The last axis of a robot is zeroed by a gauge whose feeler finds a notch in the rim of the tool flange. This bracket carries the gauge. Datum: the axis, and the front face of the fixed reducer flange; mm.

- Reducer flange: 150 diameter, held by eight M6 cap screws on a 135 circle, 45° apart. Two neighbouring ones may also hold this piece.
- A 120 diameter boss stands 6 proud of that face.
- The tool flange turns just ahead: 160 diameter, from 11 to 34.
- Gauge: M8 cartridge pointing at the axis, 24 ahead of the face, its shoulder at radius 99.5, midway between the two screws.
- Loads: a fitter's hand.
- 20 a year.

One bend is enough: a foot on the reducer's face and a leg that reaches forward over the turning flange. Laser-cut steel, folded on the brake, gives that without tooling.

The gap sets the thickness. The foot is 4 mm and an M6 head adds 6, which leaves 1 mm of the 11 mm before the tool flange; 5 mm sheet would touch.

The foot is cut out to 121 mm diameter, to pass the boss, and uses two of the reducer's own screws, so nothing new is drilled. At 72 mm wide it takes in both.

The leg's outer face lies at radius 99.5 as the gauge's seat, and its inner face clears the rim by 15.5 mm. The M8 thread has about three turns in 4 mm, enough for a gauge that carries no load.

The part in FreeCAD (millimetres):

```python
"""Gauge tab. X is the axis, pointing forward; the reducer flange's front face lies at x = 181, and the gauge on the -Y side."""

import math
import FreeCAD as App
import Part
from FreeCAD import Vector

CLEAR = {3: 3.4, 4: 4.5, 5: 5.5, 6: 6.6, 8: 9, 10: 11, 12: 13.5, 16: 17.5, 20: 22}
X, Y, Z = Vector(1, 0, 0), Vector(0, 1, 0), Vector(0, 0, 1)


def circle_of(pitch_d, count, start=0.0):
    """Evenly spaced points of a bolt circle."""
    angles = [math.radians(start + 360 * k / count) for k in range(count)]
    return [(pitch_d / 2 * math.cos(a), pitch_d / 2 * math.sin(a)) for a in angles]


FLANGE_OUT = 215
REDUCER = {
    "A6": dict(pilot_d=120, flange=(14, 30), case=(6, circle_of(135, 8, 22.5))),
}
A6_FACE = 195
GAUGE_T = 4
GAUGE_TAB_FOOT, A6_GAUGE = REDUCER["A6"]["case"][1][3:5], Vector(FLANGE_OUT - 10, -99.5, 0)


def folded(line, t, z0, z1):
    """Sheet of thickness t on the left of a line down -Y and then along X, bent with an inside radius of 1.5 t, from z0 to z1."""
    (x, top), (_, y), (end, _) = line
    inside, outside = 1.5 * t, 2.5 * t
    centre = Vector(x + outside, y + outside, z0)
    middle = Vector(-math.sqrt(0.5), -math.sqrt(0.5), 0)

    a, b = Vector(x, top, z0), centre - X * outside
    c, d = centre - Y * outside, Vector(end, y, z0)
    e, f = Vector(end, y + t, z0), centre - Y * inside
    g, h = centre - X * inside, Vector(x + t, top, z0)
    edge = Part.Wire([
        Part.LineSegment(a, b).toShape(),
        Part.Arc(b, centre + middle * outside, c).toShape(),
        Part.LineSegment(c, d).toShape(),
        Part.LineSegment(d, e).toShape(),
        Part.LineSegment(e, f).toShape(),
        Part.Arc(f, centre + middle * inside, g).toShape(),
        Part.LineSegment(g, h).toShape(),
        Part.LineSegment(h, a).toShape(),
    ])
    return Part.Face(edge).extrude(Z * (z1 - z0))


x = A6_FACE - REDUCER["A6"]["flange"][0]
reach, y = A6_GAUGE.x, A6_GAUGE.y
tab = folded([(x, -52), (x, y), (reach + 10, y)], GAUGE_T, -36, 36)

cuts = [Part.makeCylinder((REDUCER["A6"]["pilot_d"] + 1) / 2, GAUGE_T, Vector(x, 0, 0), X)]
for foot_y, foot_z in GAUGE_TAB_FOOT:
    cuts.append(Part.makeCylinder(CLEAR[6] / 2, GAUGE_T, Vector(x, foot_y, foot_z), X))
cuts.append(Part.makeCylinder(8 / 2, GAUGE_T, A6_GAUGE, Y))

result = tab.cut(cuts).removeSplitter()
Part.show(result)
```
